Inside a robot's arm the cable harness passes right over a running belt. Something must keep the two apart and carry the harness past the motor.

Datum: the elbow axis, x toward the shoulder, z 0 at the top of the motor's mounting plate. Two M5 screws of that plate, at x 60, y ±18, can hold the part. The belt and its pulleys lie below z −3; the belt's back runs round the elbow axis at a radius of 33 mm, and on toward the motor at y ±33. The motor is 60 mm square, centred at x 100, and stands up through this level. The harness splits into two bundles, 14 mm thick, one each side of it, then joins and drops down the elbow axis through a grommet that needs a 30 mm hole. A belt-tensioning post, 10 mm in diameter, at x 55 rises to z 1.5; its screw is turned with a key from the elbow side. The arm leaves ±52 mm in y. The bundles must not shift in fast swings. 300 a year.

Everything this part does lies in one plane, so it is a flat blank: 2 mm 5052 sheet, laser cut, with no bends, tumbled so that no edge cuts a lead.

One end is a nose of 40 mm radius round the 30 mm grommet hole. It roofs the belt and reaches 7 mm past its back. A nose of 21 mm would hold the grommet, but would roof the belt only from x 23 on: round the elbow axis the belt would run 12 mm outside it, and a slack lead could fall in there. The arm leaves 52 mm round that axis too, so the nose clears it by 12 mm. Past the two screws the sheet forks. Each prong is 18 mm wide and centred at y ±40.5, so it clears the motor's side by 1.5 mm and ends at 49.5, inside the arm's room. The prongs run to x 120, along most of the motor.

Notches at x 78 and 112 narrow each prong to 12 mm. A cable tie in a notch can't slide along, so two ties a side hold each bundle. A window of 36 × 22 mm takes the post's head and gives a key access to its screw. Its edge at x 60 only just meets the post, so the sheet is pushed toward the motor, within the play of its screw holes, before it is tightened. The screws are shared with the motor's plate, so no extra bosses are needed.

CAD program (build123d, mm):

```python
"""Belt partition. About the elbow's axis. It roofs the belt, and carries half the harness on a prong each side of the motor"""

import math
from types import SimpleNamespace as Sizes
from build123d import *

def circle_of(d, count, start=0, at=(0, 0)):
    """Evenly spaced points on a bolt circle."""
    angles = [math.radians(start + 360 * k / count) for k in range(count)]
    return [(at[0] + d / 2 * math.cos(a), at[1] + d / 2 * math.sin(a)) for a in angles]


def rows_of(xs, y):
    """Points at each x, on both sides of the middle plane."""
    return [(x, side * y) for x in xs for side in (-1, 1)]


LINK = 250
CLEAR = {3: 3.4, 4: 4.5, 5: 5.5, 6: 6.6}
MOTOR_400 = Sizes(square=60, length=92, brake=0, flange=7, pilot=50, bolts=circle_of(70, 4, 45), screw=5, shaft=14, reach=30, key=(5, 20, 9), end=5)
PLATE = 6
ELBOW_PLATE = Sizes(motor=MOTOR_400, x=-150, z=34, t=PLATE, size=(96, 64), slots=rows_of((-40, 40), 18), screw=5, edge=-35, post=-45, r=2)  # its bosses stand 4 clear of the belt's teeth
TIE = Sizes(width=4.8, t=1.3)
PARTITION = Sizes(t=2, r=40, hole=30, window=(36, 22), window_x=42, fork=66.5, end=120, lane=40.5, prong=18, neck=12, ties=(78, 112))  # r: 7 past the belt's back
UP = (Align.CENTER, Align.CENTER, Align.MIN)
AXIS = [(0, 0)]


def moved(points, x, y=0):
    return [(px + x, py + y) for px, py in points]


def plate_screws(plate):
    return moved(plate.slots, plate.x)


def boss(points, d, z0, z1, mode=Mode.ADD):
    with Locations(*[(x, y, min(z0, z1)) for x, y in points]):
        Cylinder(d / 2, abs(z1 - z0), align=UP, mode=mode)


def hole(points, d, z0, z1):
    boss(points, d, z0, z1, Mode.SUBTRACT)


def rounded_plan(size, r, x=0, y=0):
    with BuildSketch() as plan:
        with Locations((x, y)):
            RectangleRounded(*size, r)
    return plan.sketch


def prism(plan, z0, z1, mode=Mode.ADD, taper=0):
    extrude(Plane.XY.offset(z0) * plan, amount=abs(z1 - z0), dir=(0, 0, math.copysign(1, z1 - z0)), taper=taper, mode=mode)


def nose_plan(x0, r, x1, half):
    """Round at x0, and straight from there to a half width at x1."""
    lean = math.atan2(half, x1 - x0) - math.asin(r / math.hypot(x1 - x0, half))
    x, y = x0 - r * math.sin(lean), r * math.cos(lean)
    with BuildSketch() as plan:
        with BuildLine():
            ThreePointArc((x, y), (x0 - r, 0), (x, -y))
            Polyline((x, -y), (x1, -half), (x1, half), (x, y))
        make_face()
    return plan.sketch


def corners_at(sketch, test):
    return [v for v in sketch.vertices() if test(v.X, v.Y)]


p, screws = PARTITION, moved(plate_screws(ELBOW_PLATE)[:2], LINK)
half, inner = p.lane + p.prong / 2, p.lane - p.prong / 2
with BuildPart() as part:
    with BuildSketch() as plan:
        add(nose_plan(0, p.r, screws[0][0], half))
        Polygon((screws[0][0], -half), (p.end, -half), (p.end, -inner), (p.fork, -inner), (p.fork, inner), (p.end, inner), (p.end, half), (screws[0][0], half), align=None)
        fillet(corners_at(plan, lambda x, y: x > screws[0][0] - 1), 3)
        with Locations(*[point for side in (-1, 1) for point in rows_of(p.ties, p.lane + side * (p.neck / 2 + 4))]):  # notches for the ties
            RectangleRounded(TIE.width + 2, 8, 0.8, mode=Mode.SUBTRACT)
    extrude(amount=p.t)
    hole(AXIS, p.hole, 0, p.t)
    hole(screws, CLEAR[5], 0, p.t)
    prism(rounded_plan(p.window, 5, p.window_x), 0, p.t, Mode.SUBTRACT)  # for the tension post and a key in its screw

result = part.part
```
